This part of a robot's wrist turns with the roll axis (x, forward) and carries the tilting fork on the bend axis (y). Both cross at the datum.

- Rear: the roll reducer's 152 mm disc, its face at x −222, with twelve M10 threads on a 136 mm circle.
- Fork drive: a reducer with a 120 mm pilot at y +56 and thirteen M8 threads on a 206 mm circle, at 22.5° steps from +x with the three over the neck left out.
- Fork support: inner ring of a 65 × 90 × 13 bearing from y −76, and a 70 mm seal track beside it.
- Inside: drive shafts along x in two 35 × 55 × 10 bearings, from x −209 and −118; one along −y in two 25 × 52 × 15, from y −44 and −71.
- Bevel gears, 74 and 47 mm across, have teeth reaching 50 mm from the datum; those on the x shafts are pressed on in place.
- The fork tilts 130° each way and leaves 118 mm radius about y; below y +34 its gear tower, 66 mm across, leaves only 72 mm.
- Hose clamp: two M5 threads 40 mm apart along x, their middle at (−187, −64, −68), on a face that looks 25° from −z toward −y.
- Peaks: 3.6 kN·m bending, 2.5 kN·m roll torque. Greased inside. 1,500 a year.

Shafts and gears cross inside, so the part is a hollow housing with bores on two axes. A sand casting with cores gives that shape. Ductile iron is stiff enough to hold the gear meshes and takes bearing seats directly.

The rear flange is 174 mm across and 20 mm thick under the screw heads. On the rough casting those heads would sit askew, bend their screws and let them work loose, and these twelve carry the whole wrist. So each head has an 18 mm spot face, cut from behind through its hole. The flange's front is cast 3 mm thicker for that, as on the other machined faces, so that 20 mm remain. Its recess, 5 mm deep, centres on the reducer's disc. Four ribs lead from it into a neck about 96 by 84 mm, bored 55 mm for the bearings. At 3.6 kN·m the neck sees under 50 MPa.

The fork drive's flange, 228 mm across, stays inside the fork's 118 mm radius. Opposite, a stepped spigot of 70 and 65 mm carries the seal and bearing, and its 52 mm bore takes the cross shaft's bearings. One short projection thus does both jobs.

The gear room has 52 mm radius. The large gear enters through the 88 mm opening under the fork's reducer, and the small one through a 48 mm hole in front, closed by a cap. That hole has no boss: one that stood out only 2 mm, to 71 mm from the y axis, would leave 1 mm to the fork's gear tower, and sand castings vary by more than that. The head's plain 69 mm radius leaves 3 mm. The cap's seat is at x 56, so that the cap, 7 mm thick, ends at x 63, within the head's round face, which falls back to x 63.9 at the sides of the bore.

The part in build123d (millimetres):

```python
"""Wrist base."""

import math
from bisect import bisect
from dataclasses import dataclass, replace
from functools import cache
from itertools import accumulate
from build123d import *

FOREARM_L = 1225
X, Y, Z, ORIGIN = Vector(1, 0, 0), Vector(0, 1, 0), Vector(0, 0, 1), Vector(0, 0, 0)
STOCK = 3  # on the machined faces of castings
LEAD_IN = 0.8
PITCH = {3: 0.5, 4: 0.7, 5: 0.8, 6: 1, 8: 1.25, 10: 1.5, 12: 1.75, 16: 2, 20: 2.5}
TAP_DRILL = {3: 2.5, 4: 3.3, 5: 4.2, 6: 5, 8: 6.8, 10: 8.5, 12: 10.2, 16: 14, 20: 17.5}
CLEARANCE = {3: 3.4, 4: 4.5, 5: 5.5, 6: 6.6, 8: 9, 10: 11, 12: 13.5, 16: 17.5, 20: 22}
COUNTERBORE = {5: 10, 6: 11, 8: 15, 10: 18, 12: 20, 16: 26, 20: 40}
BEARINGS = {"6902": (15, 28, 7), "6905": (25, 42, 9), "6205": (25, 52, 15), "6907": (35, 55, 10), "16007": (35, 62, 9), "6910": (50, 72, 12), "6011": (55, 90, 18), "6913": (65, 90, 13), "22209": (45, 85, 23)}  # bore, outside, width
CLIPS = {28: (1.2, 29.4), 52: (2, 55), 55: (2, 58), 62: (2, 65)}  # DIN 472 by bore: width, groove
CLIP_PLAY = 0.05
SNUG = 0.01


def across(way):
    """The two axes that lie square to an axis."""
    return (Y, Z) if abs(way.X) > 0.9 else (X, Z) if abs(way.Y) > 0.9 else (X, Y)


def polar(radius, angle, way=Z):
    u, v = across(way)
    return (u * math.cos(math.radians(angle)) + v * math.sin(math.radians(angle))) * radius


def spaced(count, start=0, without=()):
    return [start + 360 * k / count for k in range(count) if k not in without]


def ring_of(centre, way, radius, angles):
    return tuple(Vector(centre) + polar(radius, a, way) for a in angles)


def rod(d, start, end):
    start, end = Vector(start), Vector(end)
    return Solid.make_cylinder(d / 2, (end - start).length, Plane(start, z_dir=end - start))


def block(xs, ys, zs, radius=0, along=Axis.Z):
    """A box between limits, with the edges along one axis rounded."""
    (x0, x1), (y0, y1), (z0, z1) = sorted(xs), sorted(ys), sorted(zs)
    box = Solid.make_box(x1 - x0, y1 - y0, z1 - z0, Plane((x0, y0, z0)))
    return box.fillet(radius, box.edges().filter_by(along)) if radius else box


def corners(points):
    """A closed outline as (start, middle of the arc or None, end). A third number rounds a corner, or chamfers it if negative."""
    turns = []
    for before, here, after in zip([points[-1], *points], points, [*points[1:], points[0]]):
        p, size = Vector(*here[:2]), here[2] if len(here) > 2 else 0
        a, b = (Vector(*before[:2]) - p).normalized(), (Vector(*after[:2]) - p).normalized()
        half = math.radians(a.get_angle(b)) / 2
        leg = size / math.tan(half) if size > 0 else -size
        middle = p + (a + b).normalized() * (size / math.sin(half) - size) if size > 0 else None
        turns.append((p + a * leg, middle, p + b * leg))
    path = [part for turn, then in zip(turns, [*turns[1:], turns[0]]) for part in (turn, (turn[2], None, then[0]))]
    return [part for part in path if (part[0] - part[2]).length > 1e-6]


def outline(points, plane=Plane.XY):
    edges = [Edge.make_line(a, b) if m is None else Edge.make_three_point_arc(a, m, b) for a, m, b in corners(points)]
    face = Face(Wire(edges))
    return plane.location * (face if face.normal_at().Z > 0 else -face)


def spin(profile, way=Z, at=ORIGIN, mode=Mode.ADD):
    """Revolves a profile of (radius, station) about an axis through a point."""
    radial = across(way)[0]
    revolve(outline(profile, Plane(at, x_dir=radial, z_dir=radial.cross(way))), Axis(at, way), mode=mode)


@dataclass(frozen=True)
class Holes:
    """Like holes that enter at the points, against "way". sink: the depth of a counterbore above them. run_out: how far a blind one is drilled past its thread, if not 3 pitches."""
    points: tuple
    way: Vector
    d: float
    depth: float
    thread: bool = False
    blind: bool = False
    sink: float = 0
    sink_d: float = 0
    reamed: bool = False
    run_out: float = 0

    @property
    def drill(self):
        return TAP_DRILL[self.d] if self.thread else round(self.d - 0.3, 1) if self.reamed else self.d

    @property
    def drilled(self):
        return self.depth + (self.run_out or 3 * PITCH[self.d]) if self.thread and self.blind else self.depth

    def solids(self):
        steps = [(self.d, 0, self.depth)]
        steps += [(self.drill, self.depth, self.drilled)] if self.drilled > self.depth else []
        steps += [(self.sink_d, -self.sink, 0)] if self.sink else []
        return [rod(d, p - self.way * a, p - self.way * b) for p in self.points for d, a, b in steps]

    def threads(self):
        return [{"male": False, "d": self.d, "pitch": PITCH[self.d], "from": list(p), "to": list(p - self.way * self.depth)} for p in self.points]

    def moved(self, place):
        return replace(self, points=tuple(point(place, p) for p in self.points), way=heading(place, self.way))


@dataclass(frozen=True)
class Seat:
    """A round face or bore, cut from "way" down to the floor at "centre". inner: where the floor ends; cored: the casting leaves it hollow; fit: a register."""
    centre: Vector
    way: Vector
    d: float
    depth: float
    inner: float = 0
    cored: bool = False
    fit: bool = False
    boss: bool = False  # the inner circle is a spigot that stands

    def solids(self):
        top, r = self.centre + self.way * self.depth, self.d / 2
        cut = rod(self.d, self.centre, top)
        if self.boss:
            return [cut.cut(rod(self.inner, self.centre, top))]
        mouth = Solid.make_cone(r, r + LEAD_IN, LEAD_IN, Plane(top - self.way * LEAD_IN, z_dir=self.way))
        return [cut, mouth] if self.fit else [cut]

    def core(self):
        return rod(self.d - 2 * STOCK, self.centre + self.way * (STOCK if self.inner < self.d else -STOCK), self.centre + self.way * (self.depth + 2 * STOCK))


@dataclass(frozen=True)
class Screws:
    """A set of screws: the points under their heads, the way the heads face, and the thickness that they clamp."""
    size: int
    length: int
    grip: float
    points: tuple
    way: Vector
    standard: str = "ISO4762"

    def clear(self, sink=0):
        return Holes(self.points, self.way, CLEARANCE[self.size], self.grip, sink=sink, sink_d=COUNTERBORE.get(self.size, 0))

    def tapped(self, through=0):
        depth = through or self.length - self.grip + 2 * PITCH[self.size]
        return Holes(tuple(p - self.way * self.grip for p in self.points), self.way, self.size, depth, thread=True, blind=not through)

    def moved(self, place):
        return replace(self, points=tuple(point(place, p) for p in self.points), way=heading(place, self.way))

    def places(self):
        return [Plane(p, z_dir=self.way).location for p in self.points]


def point(place, *p):
    return (place * Pos(*p)).position


def heading(place, way):
    return point(place, way) - place.position


def core_out(features):
    add([f.core() for f in features if isinstance(f, Seat) and f.cored], mode=Mode.SUBTRACT)


def section(x, y0, y1, z0, z1, n, mid):
    """The outline across X at x, widest at height mid. n (above, below): 2 is an ellipse, 6 nearly square."""
    y, half, edges = (y0 + y1) / 2, (y1 - y0) / 2, []
    for high, power in zip((z1 - mid, z0 - mid), n):
        turns = [k * math.pi / 200 for k in range(201)]
        rise = [abs(math.sin(t)) ** (2 / power) if 0 < k < 200 else 0 for k, t in enumerate(turns)]
        fine = [(y + half * math.copysign(abs(math.cos(t)) ** (2 / power), math.cos(t)), mid + high * r) for t, r in zip(turns, rise)]
        run = [0, *accumulate(math.dist(a, b) for a, b in zip(fine, fine[1:]))]
        spots = [(bisect(run, s := run[-1] * k / 12) - 1, s) for k in range(1, 12)]
        between = [[a + (b - a) * (s - run[i]) / (run[i + 1] - run[i]) for a, b in zip(fine[i], fine[i + 1])] for i, s in spots]
        ways = [Vector(0, 0, math.copysign(run[-1] / 12, way * high)) for way in (1, -1)]
        edges.append(Edge.make_spline([Vector(x, *p) for p in (fine[0], *between, fine[-1])], ways, parameters=list(range(13)), scale=False))
    return Wire(edges)


def rounded(row, depth, how):
    """Rows that close an end over depth, as a "dome" or as a "barrel" about the section's height."""
    x, y0, y1, z0, z1, n, mid = row
    y, rows = (y0 + y1) / 2, []
    for f in (0.12, 0.2, 0.3, 0.4, 0.5, 0.6, 0.7, 0.8, 0.87, 0.93, 0.97, 0.99, 1):
        fz = f if how == "dome" else 1 - (1 - f) ** 4 * 1.3
        rows.append((x + depth * (1 - math.sqrt(1 - f * f)), y + (y0 - y) * f, y + (y1 - y) * f, mid + (z0 - mid) * fz, mid + (z1 - mid) * fz, n, mid))
    return rows


def even(rows, count):
    """Rows at even steps, on curves through the given ones that never overshoot."""
    flat = [(*r[:5], *(r[5] if isinstance(r[5], tuple) else (r[5], r[5])), r[6]) for r in rows]
    steps = [math.hypot(b[0] - a[0], max(abs(v - u) for u, v in zip(a[1:5], b[1:5]))) for a, b in zip(flat, flat[1:])]
    rates = [[(v - u) / h for u, v in zip(a, b)] for a, b, h in zip(flat, flat[1:], steps)]
    slopes = [rates[0], *([2 * p * q / (p + q) if p * q > 0 else 0 for p, q in zip(a, b)] for a, b in zip(rates, rates[1:])), rates[-1]]
    out = []
    for i in range(count):
        s, k = i * sum(steps) / (count - 1), 0
        while k < len(steps) - 1 and s > steps[k]:
            s, k = s - steps[k], k + 1
        t, h = s / steps[k], steps[k]
        r = [(1 + 2 * t) * (1 - t) ** 2 * a + t * (1 - t) ** 2 * h * p + t * t * (3 - 2 * t) * b + t * t * (t - 1) * h * q
             for a, b, p, q in zip(flat[k], flat[k + 1], slopes[k], slopes[k + 1])]
        out.append((*r[:5], (r[5], r[6]), r[7]))
    return out


def body(rows, wall=0, start=None, end=None, at=Plane.XY, count=16):
    """A smooth solid along X through rows (x, y0, y1, z0, z1, n, mid); with wall, the room inside it. start, end: (depth, how) closes that end."""
    rows = [(*r[:6], r[6] if len(r) > 6 else (r[3] + r[4]) / 2) for r in rows]
    near = [(rows[max(k - 1, 0)], rows[min(k + 1, len(rows) - 1)]) for k in range(len(rows))]
    rows = [(r[0], *(r[i] + wall * math.hypot(1, (b[i] - a[i]) / (b[0] - a[0])) * (1 if i % 2 else -1) for i in range(1, 5)), *r[5:]) for r, (a, b) in zip(rows, near)]
    if start:
        rows = rounded(rows[0], *start) + rows[1:]
    if end:
        rows = rows[:-1] + rounded(rows[-1], -end[0], end[1])[::-1]
    return Solid.make_loft([at * section(*r) for r in even(rows, count)])


def plugs(points, way, through, size=10):
    """Grease ports, closed by screw plugs; the tap holes of the large ones also take the fixture's screws."""
    return Screws(size, size, 0, tuple(Vector(p) for p in points), way).tapped(through)


def home_hole(centre, axis, radius, angle):
    """One of the two holes across a joint that take the pins of the mastering gauge when the joint stands at zero"""
    return Holes((Vector(centre) + polar(radius + 1, angle, axis),), polar(1, angle, axis), 6, 10, blind=True, reamed=True)


ROLL_FACE = 1003
ROLL_CARRIER = 152
WRIST_FACE, WRIST_FLANGE_R, WRIST_FLANGE_T = ROLL_FACE - FOREARM_L, 87, 20
WRIST_SCREWS = Screws(10, 35, WRIST_FLANGE_T, ring_of(X * (WRIST_FACE + WRIST_FLANGE_T), X, 68, spaced(12, 15)), X)
NECK_BEARING, NECK_BEARINGS, NECK_SHIM = BEARINGS["6907"], (WRIST_FACE + 13, -118), (45, 54.9, 1)
NECK_CLIP = CLIPS[NECK_BEARING[1]]
CROSS_BEARING = BEARINGS["6205"]
CROSS_BEARINGS = (44, 71)
GEAR_SPACER_X = NECK_BEARINGS[1] + NECK_BEARING[2]


def clamp_at(foot, up, along):
    return Plane(foot, x_dir=up, z_dir=along).location


SADDLE_FOOT = 20
SADDLE_T = 5
SADDLE_SCREWS = Screws(5, 12, SADDLE_T, tuple(Vector(SADDLE_T, y, 0) for y in (-SADDLE_FOOT, SADDLE_FOOT)), X)
NECK_CLAMP, NECK_EAR_T = clamp_at((-187, -64, -68), polar(1, 245, X), polar(1, 155, X)), 13
HEAD_R, HEAD_Y, BEND_FLANGE_R, BEND_FLANGE_Y, BEND_PILOT, SPIGOT_END = 69, -64, 114, (38, 56), 120, -92
NECK_ROWS = [(WRIST_FACE + 12, -54, 54, -54, 54, 2.2), (-180, -50, 50, -45, 45, 3.2), (-125, -48, 48, -42, 42, 4), (-70, -54, 48, -43, 43, 4), (-20, -58, 46, -43, 43, 4)]
BEND_CASE_SCREWS = Screws(8, 20, 10, ring_of(Y * (BEND_FLANGE_Y[1] - 10), Y, 103, spaced(16, 0, (7, 8, 9))), -Y)
SUPPORT_Y = -76
SUPPORT = BEARINGS["6913"]
FORK_SEAL = (70, SUPPORT[1], 7)  # outside that bearing, it shuts the spur gears' room
HEAD_CAP, HEAD_CAP_X, MITRE_WAY = (52, 7), 56, 48  # closes the bore through which the mitre gears are pressed on


@dataclass(frozen=True)
class Groove:
    """A circlip's groove in a bore, from "centre" toward "way"."""
    centre: Vector
    way: Vector
    d: float
    width: float
    bore: float

    def solids(self):
        return [rod(self.d, self.centre, self.centre + self.way * self.width)]


def cross_shaft_seat(x, mouth):
    _, bore, width = CROSS_BEARING
    return [Seat(Vector(x, -CROSS_BEARINGS[0], 0), -Y, bore - SNUG, -mouth - CROSS_BEARINGS[0], MITRE_WAY, cored=True, fit=True), Seat(Vector(x, -34, 0), -Y, MITRE_WAY, CROSS_BEARINGS[0] - 34, MITRE_WAY, cored=True),
            Groove(Vector(x, -CROSS_BEARINGS[1] - width, 0), -Y, CLIPS[bore][1], CLIPS[bore][0] + 3 * CLIP_PLAY, bore)]


WRIST_PORTS = [plugs([side * HEAD_R * Z], side * Z, 20) for side in (1, -1)]  # of the bevel gears' room
WRIST_BASE_CUTS = {
    "rear": [Seat(X * (WRIST_FACE - 5), -X, 2 * WRIST_FLANGE_R + 4, STOCK, ROLL_CARRIER - 2 * STOCK), Seat(X * WRIST_FACE, -X, ROLL_CARRIER, 5, 48, cored=True, fit=True),
             Seat(X * GEAR_SPACER_X, -X, NECK_BEARING[1] + SNUG, GEAR_SPACER_X - WRIST_FACE, 47, cored=True, fit=True),
             Groove(X * (NECK_BEARINGS[0] - NECK_SHIM[2]), -X, NECK_CLIP[1], NECK_CLIP[0] + 3 * CLIP_PLAY, NECK_BEARING[1]), replace(WRIST_SCREWS.clear(), points=tuple(p - X * WRIST_FLANGE_T for p in WRIST_SCREWS.points), way=-X),
             *(Seat(p, X, COUNTERBORE[WRIST_SCREWS.size], STOCK, CLEARANCE[WRIST_SCREWS.size]) for p in WRIST_SCREWS.points)],  # spot faces under the heads, cut from behind through the holes
    "top": [Seat(Y * BEND_FLANGE_Y[1], Y, 2 * BEND_FLANGE_R + 4, STOCK, BEND_PILOT - 2 * STOCK), Seat(Y * (BEND_FLANGE_Y[1] - 4), Y, BEND_PILOT, 4, 88, cored=True, fit=True)],
    "under": [Seat(Y * SPIGOT_END, -Y, FORK_SEAL[0] + 10, STOCK, 40), Seat(Y * (HEAD_Y - 1), -Y, 110, HEAD_Y - 1 - SPIGOT_END, FORK_SEAL[0], boss=True, fit=True),
              Seat(Y * SUPPORT_Y, -Y, 110, SUPPORT_Y - SPIGOT_END, SUPPORT[0] + SNUG, boss=True, fit=True), *cross_shaft_seat(0, SPIGOT_END), BEND_CASE_SCREWS.clear(sink=8)],
    "front": [Seat(X * HEAD_CAP_X, X, HEAD_CAP[0], HEAD_R + 2 - HEAD_CAP_X, MITRE_WAY, cored=True, fit=True), Seat(X * 42, X, MITRE_WAY, HEAD_CAP_X - 42, MITRE_WAY, cored=True)],
    "jig": [*WRIST_PORTS, SADDLE_SCREWS.moved(NECK_CLAMP).tapped(), home_hole(X * (WRIST_FACE + 8), X, WRIST_FLANGE_R, 270), home_hole(Y * 47, Y, BEND_FLANGE_R, 101.25)],
}


@cache
def wrist_base_casting():
    pad = block((-166, -108), (-40, 28), (-48, 48))
    with BuildPart() as wrist:
        add(body(NECK_ROWS, count=10))
        spin([(0, WRIST_FACE - 5 - STOCK), (WRIST_FLANGE_R, WRIST_FACE - 5 - STOCK), (WRIST_FLANGE_R, WRIST_FACE + WRIST_FLANGE_T + STOCK, 3), (0, WRIST_FACE + WRIST_FLANGE_T + STOCK)], X)
        spin([(0, SPIGOT_END - STOCK), (FORK_SEAL[0] / 2 + STOCK, SPIGOT_END - STOCK), (FORK_SEAL[0] / 2 + STOCK, HEAD_Y, 3), (HEAD_R, HEAD_Y, 12), (HEAD_R, BEND_FLANGE_Y[0], 3), (BEND_FLANGE_R, BEND_FLANGE_Y[0], 3),
              (BEND_FLANGE_R, BEND_FLANGE_Y[1] + STOCK), (0, BEND_FLANGE_Y[1] + STOCK)], Y)
        add(pad.fillet(6, pad.edges()))
        rib = Solid.extrude(outline([(WRIST_FACE + 15, 40), (-174, 40), (WRIST_FACE + 15, WRIST_FLANGE_R - 2)], Plane.XZ.offset(-4)), -Y * 8)
        add([Rot(a, 0, 0) * rib for a in spaced(4)])
        add([Rot(a, 0, 0) * block((WRIST_FACE, WRIST_FACE + WRIST_FLANGE_T - 2), (WRIST_FLANGE_R - 10, WRIST_FLANGE_R + 8), (-30, 30), 4, Axis.X) for a in spaced(2)])
        add(NECK_CLAMP * block((-NECK_EAR_T, 0), (-SADDLE_FOOT - 11, SADDLE_FOOT + 11), (-11, 11), 6, Axis.X))
        spin([(0, -41), (52, -41, 10), (52, 30, 10), (44, 40), (44, 70), (0, 70)], Y, mode=Mode.SUBTRACT)
        spin([(0, 0), (39.5, 0), (39.5, -44, 3), (28, -55), (23.5, -55), (23.5, -130), (0, -130)], X, mode=Mode.SUBTRACT)
        core_out([f for cuts in WRIST_BASE_CUTS.values() for f in cuts])
    return wrist.part


casting = wrist_base_casting()
cuts = WRIST_BASE_CUTS

with BuildPart() as piece:
    add(casting)
    for features in cuts.values():
        add([solid for feature in features for solid in feature.solids()], mode=Mode.SUBTRACT)

result = piece.part
```
